- The muzzle of a toy tank's gun. It finishes the barrel's look and covers the end of a steel rod that children could poke themselves with.
- Datum: the rod's axis and its front end. The rod is plain 2 mm nickelled wire, with a 0.4 mm chamfer and no knurl or thread at this end.
- Nothing else is near it.
- Pushed on by a pupil's fingers as the last step of building, and meant to stay on when the gun is knocked (about 4 N sideways bends the rod).
- Indoor use, 20,000 a year, as cheap as can be.

Fingers have to push it on to plain wire, so the grip must be firm but forgiving. The bore is a hexagon, 1.9 mm across the flats, 7 mm deep. Its six flats are pressed back by the 2 mm rod while the corners stay free, so the thin wall isn't burst. A 0.3 mm lead-in, 2.3 mm wide, finds the rod's end.

Outside it is a stepped barrel, 10 mm long: a 5.2 mm collar at the rear, a 3.9 mm body and a 3 mm nose. A dimple 1.2 mm wide and 1.5 mm deep makes the muzzle, and 1.5 mm of solid plastic stays between it and the bore, so the steel can't come through. The edges of the steps are rounded by 0.25 mm.

Polypropylene is cheap and tough. The steps all shrink toward the nose, so the piece leaves a plain mould that parts at the wide end. PP relaxes with time; the forces to push it on and pull it off have to be tested.

The model, in FreeCAD:

```python
"""Muzzle cap. Z runs along the rod's axis toward the muzzle, from the cap's wide end at z = 0; the rod's front end sits at z = 7."""

from math import cos, pi, radians, sin, tan

import FreeCAD as App
import Part
from FreeCAD import Vector

DRAFT = 0.5
PLAY = 0.1
SHAFT_D = 2
LEAD_IN = 0.3
PRESS_AF = 1.9  # a round bore grips a knurl, a hexagonal one plain wire
CAP_L, CAP_D, CAP_BORE_L = 10, 3.9, 7
CAP_COLLAR_D, CAP_COLLAR_L = 5.2, 2.2
CAP_NOSE_D, CAP_NOSE_L, MUZZLE_D, CAP_EDGE = 3, 1.5, 1.2, 0.25


def press_bore(length):
    """The bore that grips a 2 mm shaft, from z = 0, with its lead-in.

    For plain wire it is a hexagon: its six flats are crush ribs that yield into the corners, so the hub isn't overstrained.
    """
    r, mouth = (PRESS_AF - PLAY) / 2, SHAFT_D / 2 + LEAD_IN / 2
    corner_r = PRESS_AF / 2 / cos(pi / 6)
    points = [Vector(corner_r * cos(i * pi / 3), corner_r * sin(i * pi / 3), 0) for i in range(6)]
    hexagon = Part.Face(Part.makePolygon(points + points[:1]))
    bore = hexagon.extrude(Vector(0, 0, length))
    return bore.fuse(Part.makeCone(mouth, r, LEAD_IN)).removeSplitter()


slope = tan(radians(2 * DRAFT))
nose = CAP_L - CAP_NOSE_L
collar_top_r = CAP_COLLAR_D / 2 - CAP_COLLAR_L * slope
body_top_r = CAP_D / 2 - (nose - CAP_COLLAR_L) * slope
nose_top_r = CAP_NOSE_D / 2 - CAP_NOSE_L * slope

collar = Part.makeCone(CAP_COLLAR_D / 2, collar_top_r, CAP_COLLAR_L)
body = Part.makeCone(CAP_D / 2, body_top_r, nose - CAP_COLLAR_L, Vector(0, 0, CAP_COLLAR_L))
tip = Part.makeCone(CAP_NOSE_D / 2, nose_top_r, CAP_NOSE_L, Vector(0, 0, nose))
cap = collar.multiFuse([body, tip]).removeSplitter()

corners = ((collar_top_r, CAP_COLLAR_L), (CAP_D / 2, CAP_COLLAR_L), (body_top_r, nose), (nose_top_r, CAP_L))
edges = [e for e in cap.Edges if isinstance(e.Curve, Part.Circle)
         and any(abs(e.Curve.Radius - r) < 1e-4 and abs(e.Curve.Center.z - z) < 1e-4 for r, z in corners)]
cap = cap.makeFillet(CAP_EDGE, edges)

cap = cap.cut(Part.makeCylinder(MUZZLE_D / 2, CAP_NOSE_L, Vector(0, 0, nose)))
cap = cap.cut(press_bore(CAP_BORE_L))

result = cap
Part.show(result)
```
